The lamp house needs a base plate that can be nudged sideways to aim its beam and then locked.

Datum: the vertical beam's axis; y runs to the rear.
- Below: a flat plate with M4 threads at (±35, 9) and (±35, −117). Allow at least 0.4 mm of shift each way. Washers are 9 mm across.
- Above: a mirror block with M4 threads 8.5 deep in its underside at (±21, ±17), and a bridge with the same at (±21, −58.5). Both are fixed from below.
- A cover, 58 wide, stands on the foot from y = −70 to 44.
- The beam is 32 mm wide.

A plug pushes the house rearward with 50 N, 39 mm above your top face. A sensor's case stands at x = −42: don't touch it, even when shifted. Stray light must be kept down. 200 a year.

It has to slide on the plate below, so nothing may stand out of its underside. The six screws from below are countersunk M4 x 12, in countersinks of 9.4 that sink their 9 mm heads by 0.2.

A thickness of 5 leaves 2.55 of straight hole above the countersinks and puts 7.2 of screw into the 8.5 threads. The 50 N push, 44 above the lower face, lifts the screw rows 126 apart by only 50 x 44/126 = 17 N.

The four holes for the plate below are 5.0 on M4 screws: 0.5 of shift each way. At 80 wide the foot holds their washers fully and stays 2 off the sensor before shifting. Its length, from −122 to 45, takes in the front screws and the whole cover.

The beam hole is 38, 3 clear all round. Milled from 6061-T6 flat bar, faced equally on both sides so that it stays flat, and anodised black against stray light.

CAD program (CadQuery, mm):

```python
"""Foot."""

import cadquery as cq

CLEAR = {2: 2.4, 2.5: 2.9, 3: 3.4, 4: 4.5, 5: 5.5, 6: 6.6}


def four(x, y):
    return [(-x, -y), (x, -y), (x, y), (-x, y)]


def pair(x, y):
    return [(-x, y), (x, y)]


FOOT_W, FOOT_T, FOOT_BACK, FOOT_FRONT = 80, 5, 45, -122
FOOT_SCREWS = pair(35, 9) + pair(35, -117)
AIM_HOLE = 5  # room to shift the foot on its M4 screws
BEAM_HOLE = 38
SINK_D = 9.4  # for ISO 10642 M4, from below
BLOCK_SCREWS = four(21, 17)
BRIDGE_SCREWS = pair(21, -58.5)
UNDERSIDE = cq.Plane(origin=(0, 0, 0), xDir=(-1, 0, 0), normal=(0, 0, -1))

foot = (
    cq.Workplane("XY")
    .moveTo(0, (FOOT_BACK + FOOT_FRONT) / 2)
    .rect(FOOT_W, FOOT_BACK - FOOT_FRONT)
    .moveTo(0, 0)
    .circle(BEAM_HOLE / 2)
    .pushPoints(FOOT_SCREWS)
    .circle(AIM_HOLE / 2)
    .extrude(FOOT_T)
    .copyWorkplane(cq.Workplane(UNDERSIDE))
    .pushPoints(BLOCK_SCREWS + BRIDGE_SCREWS)
    .cskHole(CLEAR[4], SINK_D, 90)
)

result = foot
```
